- Carries the power electronics in a robot's closed hull. x is from the hull's centre plane, y forward.
- It is screwed to two cross tubes at y -190 and 200, with M6 rivet nuts at x -200 and 200 in each. It lies on the nuts' heads, 1.5 above the tubes, which leaves room for the ends of the battery connector's screws. The tubes are welded, so allow for errors.
- Twelve units, each on two M4 screws in line with x. Middle x, y and half the screw spacing:
  - motor drivers (-110,110,82), (110,110,82)
  - others (-170,-40,37), (-70,-105,57), (-165,20,42), (165,-40,44), (60,-70,52), (125,-150,72), (0,15,35), (-50,-35,62), (170,-102,32)
  - battery connector (0,-190,42), its rear face at y -210, which nothing may pass
- Screw ears reach out to x 216.
- The units weigh 3.9 kg together; knocks reach 3 g. Each driver sheds about 85 W through its base.
- Fan-blown, filtered air. 200 a year.

The tray has to hold twelve units and draw heat from two of them. A flat aluminium plate does both, and the units can be fitted and wired on the bench before it goes in. It is laser-cut from 5052, then tapped; there are no bends.

The load is small: 3.9 kg at 3 g is 115 N. Heat and threads set the thickness instead. At 6 mm an M4 screw has more than eight turns of thread in the plate, so no nuts are needed underneath, where nobody can reach them. The same thickness spreads the drivers' 170 W over 0.19 m2 a side. The plate stays bare, since paint would hinder the heat under the drivers.

At 440 mm wide it reaches 4 mm past the outermost ears. It runs from y -210, flush with the battery connector, to 220. The four fixing holes are 7 mm, to take up the welded tubes' errors, and the corners have a radius of 8 mm.

CAD program (FreeCAD, mm):

```python
"""Driver tray."""

import FreeCAD as App
import Part
from FreeCAD import Vector

WIDE_M6 = 7
CROSS_Y = (-190, 200)
TRAY, TRAY_T, TRAY_SCREW_X = (440, 430), 6, 200
TRAY_Y = sum(CROSS_Y) / 2
EAR = 14
DRIVER, CONTACTOR, FUSE, PRECHARGE, CONVERTER, BUSBAR, DOCK = (150, 120, 55), (60, 56, 64), (100, 40, 36), (70, 36, 26), (74, 74, 32), (90, 24, 22), (70, 40, 34)
JUNCTION = (130, 44, 24)
RECEIVER = (56, 40, 18)
BRANCH_FUSES = (110, 30, 30)
MODULE_RELAY = (50, 36, 36)
TRAY_UNITS = [("Servo driver", DRIVER, -110, 110), ("Servo driver", DRIVER, 110, 110), ("Contactor", CONTACTOR, -170, -40), ("Main fuse", FUSE, -70, -105),
              ("Precharge module", PRECHARGE, -165, 20), ("Converter", CONVERTER, 165, -40), ("Minus busbar", BUSBAR, 60, -70), ("Battery dock", DOCK, 0, -190),
              ("Fuse block", JUNCTION, 125, -150), ("Radio receiver", RECEIVER, 0, 15), ("Driver fuses", BRANCH_FUSES, -50, -35), ("Module relay", MODULE_RELAY, 170, -102)]


def ears(size, x=0, y=0):
    return [(x + s * (size[0] + EAR) / 2, y) for s in (-1, 1)]


def hole(radius, x, y):
    return Part.makeCylinder(radius, TRAY_T + 2, Vector(x, y, -1))


TRAY_SCREWS = [(s * TRAY_SCREW_X, y) for s in (-1, 1) for y in CROSS_Y]

part = Part.makeBox(TRAY[0], TRAY[1], TRAY_T, Vector(-TRAY[0] / 2, TRAY_Y - TRAY[1] / 2, 0))
part = part.makeFillet(8, [e for e in part.Edges if abs(e.Length - TRAY_T) < 1e-6])

holes = [hole(WIDE_M6 / 2, x, y) for x, y in TRAY_SCREWS]
holes += [hole(2, *p) for _, size, x, y in TRAY_UNITS for p in ears(size, x, y)]

result = part.cut(holes)
Part.show(result)
```
